- When a tape cartridge is lowered into the drive, this part enters its floor and frees the brake on its reels.
- It stands upright on a 1 mm steel deck, in a 1.7 mm hole that is countersunk to 2.5 mm underneath.
- The seated cartridge's floor is 3.7 mm above the deck.
- Inside the cartridge it must reach at least 5.5 mm above that floor, and be no thicker than 1.8 mm.
- The raised cartridge passes 16.3 mm above the deck.
- The brake presses down on it with no more than 2 N. The cartridge may arrive a little off centre.
- Dry office air; one per drive, 50,000 a year.

The pin is thin where the cartridge demands it and thick where it stands on the deck. It is headed in stainless 304, which needs no plating that the cartridge could rub off.

The foot is 2.5 mm in diameter, so it has a shoulder round the 1.7 mm hole. A short cone brings it down to 1.6 mm at a height of 3.2 mm. That is 0.5 mm below the cartridge's floor, so only the thin part enters.

The tip is at 9.9 mm, or 6.2 mm inside the cartridge, and its edge is bevelled to find the opening. The brake's 2 N on 2 mm² is 1 MPa.

The tail is upset into the countersink and ends flush under the deck.

The model, in CadQuery:

```python
"""Release pin."""

import cadquery as cq

SHEET = 1
STAKE_HOLE = 1.7
STAKE_CONE = 2.5
STAKE_DEPTH = 0.4
DRIVE_PIN = 2.5


def stake_tail(t):
    """The upset end of a pin in sheet of thickness t, below the shoulder at z = 0."""
    return [(0, -t), (STAKE_CONE / 2, -t), (STAKE_HOLE / 2, STAKE_DEPTH - t), (STAKE_HOLE / 2, 0)]


RELEASE_PIN = [(DRIVE_PIN / 2, 0), (DRIVE_PIN / 2, 2.6), (0.8, 3.2), (0.8, 9.6), (0.65, 9.9), (0, 9.9)]
profile = stake_tail(SHEET) + RELEASE_PIN

result = cq.Workplane("XZ").polyline(profile).close().revolve(360, (0, 0, 0), (0, 1, 0))
```
